Design the outer side of a toy crawler's left track, the face that everyone sees; it should look like a real machine's. Datum: its inner rim plane, y = 0; x from the middle of the track, z from the floor.

An inner frame faces it 12.6 mm away, with sockets 3 mm deep for 2.6 mm round pegs opposite every axis. Between them turn, all 12 mm wide:
- two wheels, bore 4.3, at x ±81, z 23;
- four rollers, bore 3.5, at x −44.5, −18.5, 7.5 and 33.5, z 9.5;
- two more at x −28.5 and 33.5, z 38.5.

Four hooks from the inner frame, 6.2 mm wide at the root and 4.1 mm at the barb, arrive at x −30.5 and 19.5. Their faces lie at z 23 ±5.3, and their barbs point away from z 23 and catch 2.7 mm outside y = 0.

The belt's lugs overlap the frame up to z 4 below and down to z 44 above the rollers. The toy weighs up to 3.5 N. Stay within 12 mm outside y = 0. 50,000 a year.

Eight axles, four catches and a detailed face would be many small pieces, so I mould them as one ABS tray, 5.7 mm deep with a 1.4 mm floor.

The axles stand on the tray and cross the whole gap. The wheels' axles taper from 4.0 mm at the rim plane to about 3.7, the rollers' from 3.2 to 2.9, so that they leave the mould. Each ends in a 2.6 mm peg for the inner frame's socket, which holds it at both ends.

The bosses at the rollers have a radius of 4.6 mm. That leaves 0.9 mm to the belt's lugs, below and above.

Behind each of four slots in the face lies a bar 1.4 mm thick, its outer side 2.5 mm from the rim plane, where a hook catches with 0.2 mm of play. The mould reaches through the slot to form the bar, so no slide is needed. On the slots' long sides the two halves of the mould slide on each other, and without draft they would wear and flash. So the slots open outward by 3° a side, from 1.2 mm at the bar to 1.6 mm at the face, and the bars narrow inward at the same slope. The slots lie among the grooves of two raised step plates.

Hub cap, bolts and a mock tensioner spring are moulded on; the cap stands out furthest, 8.7 mm. A solid spring would be up to 4.2 mm thick on the 1.4 mm floor, and would sink where everyone sees it. So it is cored from behind with a half-round groove 3.4 mm wide and 1.7 mm deep, which leaves 1.2 to 1.4 mm at the roots of the coils and 2.5 mm under their narrow crests. Behind the rod at each end of the spring the groove is 2.1 mm wide, and leaves 1.2 to 1.4 mm there too.

Two flanges cross the tray at x −57 and 51.5. Outside it they are 1.8 mm thick at the rim plane and taper toward the face. Carried on like that inside the tray, they would thicken from 1.65 mm at the floor to 1.8 mm at the rim and couldn't leave the mould. They would also be thicker than the 1.4 mm floor and sink on the face. So inside the tray they go on as thin ribs with their draft turned round, 0.9 mm at the floor and 0.75 mm at the rim.

The model, in CadQuery:

```python
"""Outer frame left."""

import math
import cadquery as cq

WALL = 1.4
THIN = 1.1  # rims, ribs and small shells
DRAFT = 1.0
FIT_DRAFT = 0.6  # axles, bores and long posts
SHUT_OFF = 3.0  # openings where the halves of a mould meet
RELIEF = 0.4  # depth of panels and lines
LEAD = 0.3  # lead-in chamfers
PEG, PEG_LEN, BOSS = 2.6, 3.0, 4.8
AXLE_X, AXLE_Z = 81.0, 23.0
WHEEL_R = 20.0
WHEEL_W = 12.0
WHEEL_AXLE = 4.0
ROLLER_R, ROLLER_AXLE = 6.5, 3.2
ROAD_X, ROAD_Z = (-44.5, -18.5, 7.5, 33.5), AXLE_Z - WHEEL_R + ROLLER_R
CARRIER_X, CARRIER_Z = (-28.5, 33.5), 38.5
FRAME_GAP, FRAME_DEPTH = WHEEL_W + 0.6, 5.7
FRAME_X, FRAME_Z = (-57.0, 51.5, 66.0), (9.5, 32.0)  # the two flanges and the yoke's neck; the beam's bottom and top
DRIVE_H, YOKE_H = 12.0, 11.0  # half heights at the two ends
DRIVE_R, IDLER_R, ROLLER_BOSS_R = 13.0, 11.5, 4.6  # the bosses pass 0.9 over the guide lugs
FLANGES, FLANGE_T = [(FRAME_X[0], 10.5, 40), (FRAME_X[1], 8.5, 38.5)], 1.8  # x, bottom, top
FLANGE_RIB = 0.9  # their thickness inside the tray, at the floor
DRIVE_CAP = [(12.5, 1.0), (6.5, 2.0), (4.0, 3.0)]  # radius and height of each step
DRIVE_BOLTS, DRIVE_BOLT_R, DRIVE_BOLT = 18, 10.5, 1.5
IDLER_CAP, YOKE_BOLT, YOKE_BOLTS = 8.5, 3.0, [(x, AXLE_Z + z) for x in (57, 74) for z in (-8.5, 8.5)]
SPRING_X, SPRING_PITCH, SPRING_COILS, SPRING_R = 54.5, 2.7, 6, (2.7, 3.8)  # the mock tensioner; radius at root and crest
SPRING_CORE = [(1, 52.8), (2.1, 53.3), (2.1, 55), (3.4, 55.5), (3.4, 69.7), (2.1, 70.2), (2.1, 76.2), (1, 76.7)]  # the half-round groove behind it: across, x
STEP_X, STEP_PLATE = (-30.5, 19.5), (16.0, 14.6, 0.3)  # two ribbed steps on each frame; their plate: long, high, proud
CARRIER_RIB, CARRIER_BOLTS = 3.6, (2.0, 4, 1.0)  # from the middle; radius of their circle, count, across
FRAME_SLOTS, FRAME_SLOT = [(x, AXLE_Z + z) for x in STEP_X for z in (-6, 6)], (5.5, 1.2)
FRAME_BAR = (1.8, 1.4)
FRAME_LINES = [  # middle, length, width
    *((x + dx, AXLE_Z, 0.9, 8.5) for x in STEP_X for dx in (-6, -2, 2, 6)),
    *((-3, AXLE_Z + z, 18, 0.9) for z in (-3, 3)),
    *((x, 28, 15, 1.4) for x in (-47, 41.5)),
    (38, 20, 4, 4),
    (-18.5, 22, 3.5, 10),
]
EDGE = 0.8  # chamfers that show


def side(y):
    """The plane y outside the rim plane; its normal points outward, toward -Y."""
    return cq.Workplane("XZ", origin=(0, -y, 0))


def slope(depth, angle=DRAFT):
    return depth * math.tan(math.radians(angle))


def turned(plane, spots, profile):
    """Revolves a profile of (diameter, height) about the plane's normal at each spot."""
    points = [(0, profile[0][1]), *((d / 2, h) for d, h in profile), (0, profile[-1][1])]
    solid = cq.Workplane("XZ").polyline(points).close().revolve(360, (0, 0, 0), (0, 1, 0)).val()
    return plane.pushPoints(spots).eachpoint(lambda loc: solid.moved(loc), True)


def post(d, start, end, angle=FIT_DRAFT):
    """Profile that is d across at start and widens toward end."""
    return [(d, start), (d + 2 * slope(abs(end - start), angle), end)]


def tip(at, way=-1, d=PEG, length=PEG_LEN):
    """Profile of a chamfered peg that stands on the height at."""
    return [(d - 2 * LEAD, at + way * length), (d, at + way * (length - LEAD)), (d, at)]


def span(x0, x1, z0, z1):
    """The corners of a rectangle between those bounds."""
    return [(x0, z0), (x1, z0), (x1, z1), (x0, z1)]


def patches(plane, lines):
    """Rectangles (x, y, length, width) on the plane."""
    for x, y, length, width in lines:
        plane = plane.moveTo(x, y).rect(length, width)
    return plane


WHEEL_SPOTS = [(-AXLE_X, AXLE_Z), (AXLE_X, AXLE_Z)]
ROAD_SPOTS = [(x, ROAD_Z) for x in ROAD_X]
CARRIER_SPOTS = [(x, CARRIER_Z) for x in CARRIER_X]
ROLLER_SPOTS = ROAD_SPOTS + CARRIER_SPOTS

# what is cut away around the beam: below the drive end, above the beam, below and above the yoke
TOP, END = 2 * AXLE_Z, 100.0
NECK_X, NECK_Z = 2 * FRAME_X[1] - FRAME_X[2], 2 * FRAME_Z[0] - (AXLE_Z - YOKE_H)  # on the yoke's slope, past the beam
NOTCHES = [
    span(-END, FRAME_X[0], 0, AXLE_Z - DRIVE_H),
    span(FRAME_X[0], FRAME_X[1], FRAME_Z[1], TOP),
    [(NECK_X, 0), (END, 0), (END, AXLE_Z - YOKE_H), (FRAME_X[2], AXLE_Z - YOKE_H), (NECK_X, NECK_Z)],
    [(NECK_X, TOP - NECK_Z), (FRAME_X[2], AXLE_Z + YOKE_H), (END, AXLE_Z + YOKE_H), (END, TOP), (NECK_X, TOP)],
]


def frame_body(inset, depth):
    """The frame's outline, moved in by inset and extruded outward from the rim; its sides lean in."""
    bottom = FRAME_Z[0] + inset
    body = side(0).polyline(span(inset - AXLE_X, 0, bottom, AXLE_Z + DRIVE_H - inset)).close().extrude(depth, taper=DRAFT)
    body = body.union(side(0).polyline(span(-10, AXLE_X - inset, bottom, 40)).close().extrude(depth, taper=DRAFT))
    for notch in NOTCHES:
        body = body.cut(
            side(depth)
            .polyline(notch)
            .close()
            .offset2D(inset + slope(depth), "arc" if inset else "intersection")
            .extrude(-depth, taper=DRAFT)
        )
    for spots, radius in ((WHEEL_SPOTS[:1], DRIVE_R), (WHEEL_SPOTS[1:], IDLER_R), (ROAD_SPOTS, ROLLER_BOSS_R)):
        body = body.union(side(0).pushPoints(spots).circle(radius - inset).extrude(depth, taper=DRAFT))
    across = 2 * (ROLLER_BOSS_R - inset)
    return body.union(
        side(0)
        .pushPoints([(x, (CARRIER_Z + AXLE_Z) / 2) for x in CARRIER_X])
        .slot2D(CARRIER_Z - AXLE_Z + across, across, 90)
        .extrude(depth, taper=DRAFT)
    )


def frame_shell():
    """The tray of a track frame, with the mock tensioner; its rim lies on y = 0."""
    part = frame_body(0, FRAME_DEPTH)
    # the flanges come before the hollow, which clears them from the inside
    flanges = [(x, (bottom + top) / 2, FLANGE_T, top - bottom) for x, bottom, top in FLANGES]
    part = part.union(patches(side(0), flanges).extrude(FRAME_DEPTH + EDGE, taper=DRAFT))
    coils = [(2 * SPRING_R[k], SPRING_X + SPRING_PITCH * (n + f)) for n in range(SPRING_COILS) for k, f in ((0, 0.1), (1, 0.35), (1, 0.65), (0, 0.9))]
    rod = [(SPRING_R[0] + WALL, x) for x in (FLANGES[1][0], SPRING_X, SPRING_X + SPRING_PITCH * SPRING_COILS, AXLE_X - IDLER_CAP / 3)]
    part = part.union(turned(cq.Workplane("YZ"), [(WALL - RELIEF - FRAME_DEPTH, AXLE_Z)], rod[:2] + coils + rod[2:]))
    part = part.cut(frame_body(THIN, FRAME_DEPTH - WALL))
    # inside they go on as ribs that thin toward the rim
    ribs = [(x, (bottom + top) / 2, FLANGE_RIB, top - bottom - 2 * EDGE) for x, bottom, top in FLANGES]
    return part.union(patches(side(FRAME_DEPTH - WALL), ribs).extrude(WALL - FRAME_DEPTH, taper=DRAFT))


def frame_slots():
    """The slots in the outer frame, each as deep as the bar behind it; they open outward from there."""
    depth = STEP_PLATE[2] + WALL + FRAME_BAR[0]
    grow = 2 * slope(depth, SHUT_OFF)
    return (
        side(FRAME_DEPTH + STEP_PLATE[2])
        .pushPoints(FRAME_SLOTS)
        .rect(FRAME_SLOT[0] + grow, FRAME_SLOT[1] + grow)
        .extrude(-depth, taper=SHUT_OFF)
    )


def make_outer_frame_left():
    face, root = FRAME_DEPTH, FRAME_DEPTH - WALL
    steps = [(r, foot, top) for (r, top), (_, foot) in zip(DRIVE_CAP, [(0, 0), *DRIVE_CAP])]
    part = frame_shell()
    part = part.cut(turned(cq.Workplane("YZ"), [(-root, AXLE_Z)], SPRING_CORE))

    # drive cap
    part = part.union(turned(side(face), WHEEL_SPOTS[:1], [(2 * r - less, h) for r, foot, top in steps for less, h in ((0, foot), (EDGE, top))]))
    part = part.cut(turned(side(face), WHEEL_SPOTS[:1], [(DRIVE_CAP[2][0], DRIVE_CAP[2][1] - RELIEF), (DRIVE_CAP[2][0] + 1, DRIVE_CAP[2][1])]))
    part = part.cut(turned(side(root), WHEEL_SPOTS[:1], [(2 * (r - WALL) - less, h) for r, foot, top in steps[:2] for less, h in ((0, foot), (EDGE, top))]))
    cap = side(face + DRIVE_CAP[0][1]).center(*WHEEL_SPOTS[0])
    part = part.union(cap.polarArray(DRIVE_BOLT_R, 0, 360, DRIVE_BOLTS).polygon(6, DRIVE_BOLT).extrude(RELIEF))
    inner, outer = DRIVE_CAP[1][0] - 0.6, DRIVE_BOLT_R - 1.4
    cap = side(face + DRIVE_CAP[0][1]).center(*WHEEL_SPOTS[0])
    part = part.union(
        cap.polarArray((inner + outer) / 2, 180 / DRIVE_BOLTS, 360, DRIVE_BOLTS).rect(outer - inner, 0.8).extrude(RELIEF)
    )

    # idler cap, yoke bolts and road rollers
    part = part.union(turned(side(face), WHEEL_SPOTS[1:], [(IDLER_CAP + 1.5, 0), (IDLER_CAP + 1.2, RELIEF), (IDLER_CAP, RELIEF), (IDLER_CAP - 1, 1.5)]))
    part = part.union(turned(side(face), YOKE_BOLTS, [(YOKE_BOLT, 0), (YOKE_BOLT - 0.8, EDGE)]))
    part = part.union(turned(side(face), ROAD_SPOTS, [(2 * ROLLER_BOSS_R - RELIEF, 0), (2 * ROLLER_BOSS_R - EDGE, RELIEF), (BOSS + EDGE, RELIEF), (BOSS, 1.5)]))
    part = part.cut(turned(side(face), ROAD_SPOTS, [(PEG - RELIEF, -RELIEF), (PEG, 1.5)]))

    # carrier ribs and bolts
    low, high = FRAME_Z[1] - RELIEF, CARRIER_Z + 1
    ribs = [(x + dx, (low + high) / 2, THIN, high - low) for x in CARRIER_X for dx in (-CARRIER_RIB, CARRIER_RIB)]
    part = part.union(patches(side(face), ribs).extrude(EDGE))
    for spot in CARRIER_SPOTS:
        bolts = side(face).center(*spot).polarArray(CARRIER_BOLTS[0], 45, 360, CARRIER_BOLTS[1])
        part = part.union(bolts.circle(CARRIER_BOLTS[2] / 2).extrude(EDGE))

    # steps, panels and lines
    part = part.union(patches(side(face), [(x, AXLE_Z, *STEP_PLATE[:2]) for x in STEP_X]).extrude(STEP_PLATE[2]))
    part = part.cut(patches(side(face), FRAME_LINES).extrude(RELIEF, both=True))

    grow = 2 * slope(FRAME_BAR[0], SHUT_OFF)  # the bars' sides lie in line with the slots'
    part = part.union(
        side(root)
        .pushPoints(FRAME_SLOTS)
        .rect(FRAME_SLOT[0] + 2 * THIN + grow, FRAME_SLOT[1] + grow)
        .extrude(-sum(FRAME_BAR), taper=SHUT_OFF)
    )
    part = part.cut(frame_slots())

    # axles
    for spots, d, wall in ((WHEEL_SPOTS[:1], WHEEL_AXLE, root + DRIVE_CAP[1][1]), (WHEEL_SPOTS[1:], WHEEL_AXLE, root), (ROLLER_SPOTS, ROLLER_AXLE, root)):
        part = part.union(turned(side(0), spots, tip(-FRAME_GAP) + post(d - 2 * slope(FRAME_GAP, FIT_DRAFT), -FRAME_GAP, wall)))
    return part


result = make_outer_frame_left()
```
